- Carries the two rocking wheel arms of a 361 kg delivery robot, one on each side of its frame.
- Datum: the robot's middle plane, along the pivot axis.
- Frame: two steel webs, each from 149 to 152 mm off the middle, with 25.2 mm holes.
- Arms: bearing centres at 208 mm each side. Each arm has bronze bushes of 20 mm bore, 60 mm long over their flanges.
- Each arm slides on from outside, is held there, and must swing 3 degrees each way without being pinched.
- Room ends at the body's skin, 274 mm from the middle.
- Load: 1.6 kN at one bearing centre; allow double for floor joints.
- Indoors, dry. The frame is powder-coated after welding.
- 500 a year.

The load hangs 56 mm outside the web, so the moment there is 1,600 x 56 = 90 N m. A stub welded into one 3 mm web would bend the sheet, so a single bar runs through both and is welded to them.

At 25 mm diameter the bar sees 59 MPa at the web. The journals are 19.96 mm to run in the bushes; at their inner shoulder the stress is about 62 MPa. Doubled for joints, both stay far below the 345 MPa yield of S355 at this thickness, which also welds well.

The bar is sawn to 516.4 mm and each end is turned. Each journal is 60.4 mm long, 0.4 mm more than the bushes. A washer and nut on the M12 end thread therefore tighten against the journal's end face and leave the arm free. A 9.4 mm relief lets the thread finish clear of that face. Journals and threads are masked during coating.

CAD program (build123d, mm):

```python
"""Pivot shaft. Welded through both webs. Each nut bears on its journal's end, so the bushes aren't pinched."""

from build123d import *

LEAD_IN = 0.5
CASTOR_X = 208
PIVOT_BLOCK = (56, 76, 14)
BUSH_FLANGE = (28, 2)
SHAFT_D = 25
JOURNAL_D = 20
JOURNAL_PLAY = 0.04
END_PLAY = 0.4
SHAFT_THREAD = (12, 20)
SHAFT_RELIEF = (9.4, 3)
JOURNAL_L = PIVOT_BLOCK[0] + 2 * BUSH_FLANGE[1] + END_PLAY


def outline(points, radius=0):
    """A closed polygon, its corners rounded."""
    with BuildSketch() as sketch:
        turn = sum(a[0] * b[1] - b[0] * a[1] for a, b in zip(points, [*points[1:], points[0]]))
        Polygon(*(points if turn > 0 else points[::-1]), align=None)
        if radius:
            fillet(sketch.vertices(), radius)
    return sketch.sketch


def turned(profile, mode=Mode.ADD):
    """Revolves (radius, z) points about z."""
    revolve(Plane.XZ * outline(profile), Axis.Z, mode=mode)


journal, neck, thread = (JOURNAL_D - JOURNAL_PLAY) / 2, SHAFT_RELIEF[0] / 2, SHAFT_THREAD[0] / 2
shoulder, seat = CASTOR_X - JOURNAL_L / 2, CASTOR_X + JOURNAL_L / 2
relief, end = seat + SHAFT_RELIEF[1], seat + SHAFT_THREAD[1]
half = [(SHAFT_D / 2, shoulder - LEAD_IN), (SHAFT_D / 2 - LEAD_IN, shoulder), (journal, shoulder), (journal, seat - LEAD_IN), (journal - LEAD_IN, seat),
        (neck, seat), (neck, relief), (thread, relief), (thread, end - 1), (thread - 1, end), (0, end)]
with BuildPart() as part:
    turned([*half, *((r, -z) for r, z in half[::-1])])

result = part.part
```
